The steel barrel of a paste filler lies level above a sheet metal base and is gripped at two places. This part is the lower half of each grip; a separate cap closes it from above.

Heights are from the base's top face, widths from the barrel's axis.

- Barrel: 32 in diameter, axis at 49. It must drop in from above.
- Base: M6 screws come up from below at ±20.
- Cap: M5 screws come down at ±32. The cap's lower face is at 49.5, and it must be able to pull down on the barrel.
- The barrel pushes forward along its axis with up to 480 N, shared by two grips, about 20 times a minute.
- Splashed with water at cleaning; no contact with paste.
- The two grips are identical: 600 a year.

The barrel must be held by friction, so the grip needs a gap to close. This half stops at 48.5, half a millimetre below the axis. With the cap at 49.5 that leaves 1 mm, and the screws press on the barrel rather than on the joint. Stopping just under the axis also lets the barrel drop in.

It is milled from 12 mm aluminium plate, 88 wide, and tapped from both edges, so every screw goes in from outside. Each thread is 12 deep. The cap's screws at ±32 leave 13.5 between hole and bore, and the drillings from below end 18 under the bore.

Half of the 480 N acts 49 above the base and tries to tip the block: 11.8 N m. The two foot screws resist this over 6 mm, half the thickness, with about 980 N each. That is light work for M6, so a thicker plate isn't needed.

The model, in CadQuery:

```python
"""Saddle."""

import cadquery as cq

PITCH = {3: 0.5, 4: 0.7, 5: 0.8, 6: 1, 8: 1.25, 10: 1.5}
AXIS_H = 49
BLOCK_T = 12
BLOCK_SCREW_PITCH = 40
SADDLE_W = 88
SADDLE_SCREW_PITCH = 64
SADDLE_GAP = 1
BARREL_D = 32


def about(size):
    return -size / 2, size / 2


def tap(m, depth, points, plane):
    """Blind tapped holes, drilled three pitches deeper than the thread."""
    pitch = PITCH[m]
    drilled = (
        cq.Workplane(plane)
        .pushPoints(points)
        .circle((m - pitch) / 2)
        .extrude(depth + 3 * pitch)
    )
    thread = cq.Workplane(plane).pushPoints(points).circle(m / 2).extrude(depth)
    return drilled.union(thread)


top = AXIS_H - SADDLE_GAP / 2
underside = cq.Plane.named("XY")
top_down = cq.Plane(origin=(0, 0, top), xDir=(1, 0, 0), normal=(0, 0, -1))

barrel = (
    cq.Workplane("YZ")
    .center(0, AXIS_H)
    .circle(BARREL_D / 2)
    .extrude(BLOCK_T / 2, both=True)
)

saddle = (
    cq.Workplane("XY")
    .box(BLOCK_T, SADDLE_W, top, centered=(True, True, False))
    .cut(barrel)
    .cut(tap(6, 12, [(0, y) for y in about(BLOCK_SCREW_PITCH)], underside))
    .cut(tap(5, 12, [(0, y) for y in about(SADDLE_SCREW_PITCH)], top_down))
)

result = saddle
```
